Between two cabinets of a grinder, whose walls stand 406 mm apart, a cover must close the bay's front and top against dust and splashes and carry about 3 kg of sensors on its front. From the deck's top and the cover's front face: the cabinets' walls are 558 mm high, but from 35 mm back their top edges slope down to 546 mm at the front face; M6 threads in the deck lie 14 mm ahead, 170 mm to each side; a rear panel offers a ledge at 556 mm height with M6 nuts 346 mm back, at 0 and ±150 mm; a battery 330 mm wide, standing from 15 to 200 mm high with its plug, comes out forward; a 56 mm filler neck rises 165 mm back and an M12 aerial 113 mm back, both on the middle line. The sensors' bracket has M6 screws at ±60 mm, 475 and 515 mm up, and its cables enter at 532 mm. One per machine, 120 a year.

Front and top are one sheet of 2 mm DC01, laser cut and folded twice, so there is no joint at the upper front edge, where water would find it. A foot of 26 mm turns forward on to the deck, where its two screws can be reached from outside. The top lies on the rear panel's ledge.

At 404 mm wide it leaves 1 mm to each cabinet, which foam tape can close. At each upper front corner, where the cabinet's edge slopes away, a wedge up to 10 mm high stays open under the sheet. Tape 10 mm wide, stuck close under the top and close behind the front, fills it.

The battery's opening is 344 × 190 mm and starts 14 mm above the deck, 1 mm below the battery. The battery passes over the sill without being lifted, with 7 mm on each side. Strips of 30 mm remain beside the opening. They take the clinch nuts for a hatch and stiffen the front.

The sensors' screws also go into clinch nuts, as 2 mm is too thin for M6 threads. The filler's hole is 60 mm, so a grommet can seal the neck. Powder coating finishes it.

The part in FreeCAD (millimetres):

```python
"""Bridge."""

import FreeCAD as App
import Part
from FreeCAD import Vector

CLEAR = {3: 3.4, 4: 4.5, 5: 5.5, 6: 6.6, 8: 9, 10: 11, 12: 13.5, 16: 18.5}


def grid(xs, ys):
    return [(x, y) for x in xs for y in ys]


DECK_Z = 484
DECK_T = 6
DECK_TOP = DECK_Z + DECK_T
CAB_Y = 203
CAB_T = 2
CAB_BACK = 582
CAB_TOP = 1048
BAY_Y, BRIDGE_X = CAB_Y - 1, 220
BRIDGE_FEET = grid((BRIDGE_X - 14,), (-170, 170))
BRIDGE_SCREWS = grid((CAB_BACK - 16,), (-150, 0, 150))
HATCH = (-172, 172, 504, 694)
HATCH_SCREWS = grid((-184, 184), (530, 670))
FILLER = (385, 0)
ANTENNA = (333, 0)
FILLER_HOLE = 60
HOOD_SCREWS, HOOD_HOLE, HOOD_HOLE_D = grid((-60, 60), (965, 1005)), (0, 1022), 32


def fillet_at(shape, radius, spots):
    """Round the edges along y that run through spots (x, z)."""
    edges = [e for e in shape.Edges
             if any(e.CenterOfMass.distanceToPoint(Vector(x, 0, z)) < 1e-3 for x, z in spots)]
    return shape.makeFillet(radius, edges)


def holes_down(z, spots, d, depth):
    """Cylinders from height z downwards, at spots (x, y)."""
    return [Part.makeCylinder(d / 2, depth, Vector(x, y, z - depth)) for x, y in spots]


def holes_front(spots, d, depth):
    """Cylinders from the cover's front face to the rear, at spots (y, z)."""
    return [Part.makeCylinder(d / 2, depth, Vector(BRIDGE_X, y, z), Vector(1, 0, 0)) for y, z in spots]


def make_bridge():
    """Front and top of the middle bay. x runs to the rear and z up; the cover's front face is at x = 220, the deck's top at z = 490."""
    outer_top, inner_top = (BRIDGE_X, CAB_TOP), (BRIDGE_X + CAB_T, CAB_TOP - CAB_T)
    inner_foot, outer_foot = (BRIDGE_X, DECK_TOP + CAB_T), (BRIDGE_X + CAB_T, DECK_TOP)
    section = [
        (CAB_BACK, CAB_TOP), outer_top, inner_foot, (BRIDGE_X - 26, DECK_TOP + CAB_T),
        (BRIDGE_X - 26, DECK_TOP), outer_foot, inner_top, (CAB_BACK, CAB_TOP - CAB_T),
    ]
    points = [Vector(x, -BAY_Y, z) for x, z in section]
    sheet = Part.Face(Part.makePolygon(points + points[:1])).extrude(Vector(0, 2 * BAY_Y, 0))
    # bent at an inside radius of CAB_T
    sheet = fillet_at(sheet, CAB_T, [inner_top, inner_foot])
    sheet = fillet_at(sheet, 2 * CAB_T, [outer_top, outer_foot])

    y0, y1, z0, z1 = HATCH
    hatch = Part.makeBox(CAB_T, y1 - y0, z1 - z0, Vector(BRIDGE_X, y0, z0))
    hatch = hatch.makeFillet(6, [e for e in hatch.Edges if e.BoundBox.XLength > CAB_T / 2])

    cutters = holes_down(DECK_TOP + CAB_T, BRIDGE_FEET, CLEAR[6], CAB_T)
    cutters += holes_down(CAB_TOP, BRIDGE_SCREWS, CLEAR[6], CAB_T)
    cutters += holes_down(CAB_TOP, [FILLER], FILLER_HOLE, CAB_T)
    cutters += holes_down(CAB_TOP, [ANTENNA], 12.5, CAB_T)
    cutters += holes_front(HOOD_SCREWS, 8.7, CAB_T)
    cutters += holes_front([HOOD_HOLE], HOOD_HOLE_D, CAB_T)
    cutters += holes_front(HATCH_SCREWS, 6.4, CAB_T)
    cutters.append(hatch)
    return sheet.cut(cutters)


result = make_bridge()
Part.show(result)
```
